- Job: one of two cross members in a welded robot frame; together they hold up a 40 kg battery.
- Datum: the robot's centreline, y to its right, heights from the ground.
- Side neighbours: two lengthwise rails of 30 × 30 mm box tube, inner faces at y = ±133, from 236 to 266 mm high. The member joins both.
- Battery: a 4 mm flange comes up from below, its top at 246 mm, with 5.5 mm holes at y = −76 and y = 104. The battery must come out downward.
- Battery's end wall stands 20 mm from the line of these holes, along the robot.
- Load: 2.5 g on a bump, so 490 N on each member.
- Outdoors; the frame is coated after welding.
- 60 a year.

The load is small. Two screws bring 245 N each, and the worst bending moment, under the screw at −76, is 219 N × 57 mm = 12.5 N m. In 30 × 30 × 5 box tube of 6061-T6 that is under 4 MPa.

So the thread sets the wall, not strength: 5 mm gives an M5 screw one diameter of thread without rivet nuts, or loose nuts that nobody could reach inside a closed tube. The same section as the rails also keeps one stock size in the weld jig.

The tube is sawn square to 266 mm, to fit between the rails, and drilled in a jig. Both holes are in one wall, which faces down. Half its 30 mm width leaves 5 mm to the battery's end wall.

The holes lie 14 mm off the middle, as the battery does. A tube turned end for end would miss them, so the jig must hold both members the same way round.

The model, in FreeCAD:

```python
"""Battery tube.

x is the brief's y, from the robot's centreline. z points down from the tube's middle, which lies 261 mm above the ground,
so the drilled wall is on top here.
"""

import FreeCAD as App
import Part
from FreeCAD import Vector

Z = Vector(0, 0, 1)
SIGNS = (-1, 1)
TUBE, TUBE_WALL, TUBE_R = 30, 5, 4
RAIL_Y = 148
BATTERY_SCREW_Y = 90
BATTERY_Y = 14  # the battery's middle, right of the centreline to balance an antenna pole on the robot's left


def bore(shape, d, spots, way, depth):
    """Plain or tapped holes from each spot along way."""
    return shape.cut([Part.makeCylinder(d / 2, depth, Vector(*spot), way) for spot in spots])


half = RAIL_Y - TUBE / 2
d = 5
spots = [BATTERY_Y + s * BATTERY_SCREW_Y for s in SIGNS]

tube = Part.makeBox(2 * half, TUBE, TUBE, Vector(-half, -TUBE / 2, -TUBE / 2))
tube = tube.makeFillet(TUBE_R, [e for e in tube.Edges if e.Length > TUBE + 1])  # the long edges

inside = TUBE - 2 * TUBE_WALL
tube = tube.cut(Part.makeBox(2 * half, inside, inside, Vector(-half, -inside / 2, -inside / 2)))
tube = bore(tube, d, [(x, 0, TUBE / 2) for x in spots], -Z, TUBE_WALL)

result = tube
Part.show(result)
```
